Cables rise through a slot in a robot's turret floor, and a soft foam seal closes the slot round them. We need the piece that presses this seal down evenly.

From the slot's centre, the slot is 54 x 76 mm with 15 mm corners. A raised lip round it is 70 x 104 mm with 10 mm corners, and the foam covers all of it. M4 threads lie in the lip at ±19 and ±45 mm, the larger figure along the slot. Spacers 4 mm high stop the foam at 4 mm; it starts at 6. It pushes back with about 0.07 N/mm².

The cables must not touch anything hard beside the slot. Water can collect on the floor around it. Needed: 300 a year.

Evenness is the point, and the weak places are the two long sides: strips only 8 mm wide, with 90 mm between screws. The foam loads a strip with 8 × 0.07 = 0.56 N/mm. In 3 mm steel it bows about 0.13 mm, little against the 2 mm of squeeze. 1 mm sheet is 27 times as flexible, and the foam would lose most of its squeeze midway between the screws.

The frame takes the lip's outline, and its window equals the slot, so it never comes nearer to the cables than the casting does. At the ends the band is 14 mm wide and has room for the 4.5 mm screw holes in its middle.

It is laser-cut flat from sheet, deburred for the cables' sake, and powder-coated because of the water.

The model, in CadQuery:

```python
"""Well frame. The origin lies on the turret's turning axis, so the slot's centre is at x = 133, y = 0; the slot's long way runs along y, and z = 0 is the face that presses on the foam."""

import cadquery as cq

CLEAR = {3: 3.4, 4: 4.5, 5: 5.5, 6: 6.6, 8: 9, 10: 11, 12: 13.5}
PLATE_T = 3


def grid(us, vs):
    return [(u, v) for u in us for v in vs]


def panel(u0, u1, v0, v1, r):
    return (
        cq.Workplane("XY")
        .center((u0 + u1) / 2, (v0 + v1) / 2)
        .rect(u1 - u0, v1 - v0)
        .extrude(PLATE_T)
        .edges("|Z")
        .fillet(r)
    )


CABLE_SLOT = (106, 160, -38, 38, 15)
SLOT_LIP = (98, 168, -52, 52, 10)
SLOT_SCREWS = grid((114, 152), (-45, 45))

screw_holes = cq.Workplane("XY").pushPoints(SLOT_SCREWS).circle(CLEAR[4] / 2).extrude(PLATE_T)

result = panel(*SLOT_LIP).cut(panel(*CABLE_SLOT)).cut(screw_holes)
```
